This is the lowest strip of a framed drawer front, 424 mm wide outside. Datum: middle of its lower edge at the front face; y goes to the rear, z up.

At each end it meets an upright strip 39 mm wide and 15 mm thick, cut at 45 degrees. A 6 x 25 dowel crosses each joint square to the cut, in line with a point 18 mm from both outer edges, at y = 7.5.

The frame surrounds a woven panel 1.4 mm thick with a 4 mm board behind it, together 357 x 75 mm. Their lower edge is at z = 33.5 and the weave's front at y = 4. They must be held against pull and push; allow a 50 N tug at their middle. From behind, the drawer's 3 mm base comes in 5.5 mm, its underside at z = 25, with part of a 30 N load on it. The face shows, in black. Quantity: 10,000 a year.

Two things enter this strip, the panel from above and the drawer's base from behind, and they must not meet. The panel's slot is 6 mm wide and 6 mm deep, from z = 33 to 39. It leaves a 4 mm lip in front and 5 mm behind, and gives the 5.4 mm pack 0.6 mm of play. The base's groove is 3.5 mm wide, from z = 25 to 28.5, and 6 mm deep from the rear. That keeps 4.5 mm of material between the two heights.

I use MDF, 15 mm thick and 39 mm wide, because it routs cleanly to thin lips and takes paint on every edge. The ends are mitred at 45 degrees to match the uprights, and each has a dowel hole 13 mm deep, square to the cut.

Slot and groove run straight from end to end, so the strip can be passed along a cutter without stopping. The front edges are eased by 0.5 mm.

CAD program (FreeCAD, mm):

```python
"""Lower front rail."""

import FreeCAD as App
import Part
from FreeCAD import Vector

BOARD = 15
EASE = 0.5  # broken edges
PEG_IN_MITRE = (6.1, 13)
FRONT_W = 424
FRAME = 39
LIP = 4
SLOT_W = 6
SLOT_DEPTH = 6
MITRE_PEG = 18  # from the outer edge
BOX_RISE = 12
GROOVE_Z, GROOVE_W, GROOVE_DEPTH = 13, 3.5, 6


def mitre_holes(length):
    d, depth = PEG_IN_MITRE
    holes = []
    for end in (-1, 1):
        mouth = Vector(end * (length / 2 - MITRE_PEG), BOARD / 2, MITRE_PEG)
        holes.append(Part.makeCylinder(d / 2, depth, mouth, Vector(-end, 0, -1)))
    return holes


def frame_strip(length):
    slot = Part.makeBox(
        length, SLOT_W, SLOT_DEPTH, Vector(-length / 2, LIP, FRAME - SLOT_DEPTH)
    )
    outline = Part.makePolygon([
        Vector(-length / 2, 0, 0),
        Vector(length / 2, 0, 0),
        Vector(length / 2 - FRAME, 0, FRAME),
        Vector(-length / 2 + FRAME, 0, FRAME),
        Vector(-length / 2, 0, 0),
    ])
    strip = Part.Face(outline).extrude(Vector(0, BOARD, 0))
    front_edges = [e for e in strip.Edges if e.CenterOfMass.y < EASE]
    strip = strip.makeChamfer(EASE, front_edges)
    return strip.cut([slot] + mitre_holes(length))


groove = Part.makeBox(
    FRONT_W,
    GROOVE_DEPTH,
    GROOVE_W,
    Vector(-FRONT_W / 2, BOARD - GROOVE_DEPTH, BOX_RISE + GROOVE_Z),
)
rail = frame_strip(FRONT_W).cut(groove)

result = rail
Part.show(result)
```
